Job: join a fan's rotor cup to its shaft, square and central. All distances run from the outside of the cup's closed end, positive into the cup.

The cup is 1.2 mm steel with a 6.5 mm hole. Outside it, the impeller's nose leaves 0.8 mm of room. The shaft is 3.99 mm within 0.002, hardened, and must stay tight at 95 °C. It carries no motor torque, only bearing drag, the 110 g rotor and an axial force of up to 8 N.

A preload spring, 5.4 mm outside, bears on this part at 6.5. The fixed bearing tube ends at 7.0, with a flat face between diameters 9.6 and 11.4. If the hub is pushed in, this part must land there before anything else touches.

Quantity: 500,000 a year.

The thin cup cannot hold a shaft square by itself: 1.2 mm of sheet is too short a grip. A turned brass bush lengthens it to 7 mm. Brass C260 is ductile enough to be riveted, and the bar is stress relieved first.

The bore is reamed to 3.97, which makes the shaft 0.02 mm tight. The body is 11 mm across and 5.3 long. It seats on the inside of the cup and ends at 6.5, where the spring bears. Its diameter overlaps the tube's end face by 0.7 mm all round, so it acts as the stop after 0.5 mm of travel.

The spigot starts at 6.45 to enter the hole. Riveting swells it to fill the full 6.5 and spreads a head 8.2 across and 0.5 high, which stays within the 0.8 mm under the nose. The cup is centred on the bore while this is done.

The part in FreeCAD (millimetres):

```python
"""Bush. Riveted over in a nest that centres the yoke's wall on the bore; its spigot swells to fill the yoke's hole."""

import FreeCAD as App
import Part
from FreeCAD import Vector

yoke_t = 1.2
yoke_z = 3.5
yoke_hole = 6.5
spigot_d = 6.45
bush_d, bush_head, push_in = 11, (8.2, 0.5), 0.5  # pushed in against its spring, the bush stops on the tube's end
shaft_d = 4
shaft_fit = 0.02
shaft_play = 0.01
tube_z = 10.5
spring_z = tube_z - push_in
bush_h = spring_z - yoke_z - yoke_t
bush_bore = shaft_d - shaft_play - shaft_fit
riveted = True

head_d, head_h = bush_head
steps = ((head_d, -head_h, head_h), (yoke_hole, 0, yoke_t))
if not riveted:
    length = sum(h * (d ** 2 - bush_bore ** 2) for d, _, h in steps) / (spigot_d ** 2 - bush_bore ** 2)
    steps = ((spigot_d, yoke_t - length, length),)
bush = Part.makeCylinder(bush_d / 2, bush_h, Vector(0, 0, yoke_t))
bush = bush.multiFuse([Part.makeCylinder(d / 2, h, Vector(0, 0, z)) for d, z, h in steps])
bottom = steps[0][1]
bush = bush.cut(Part.makeCylinder(bush_bore / 2, yoke_t + bush_h - bottom, Vector(0, 0, bottom)))

result = bush
Part.show(result)
```
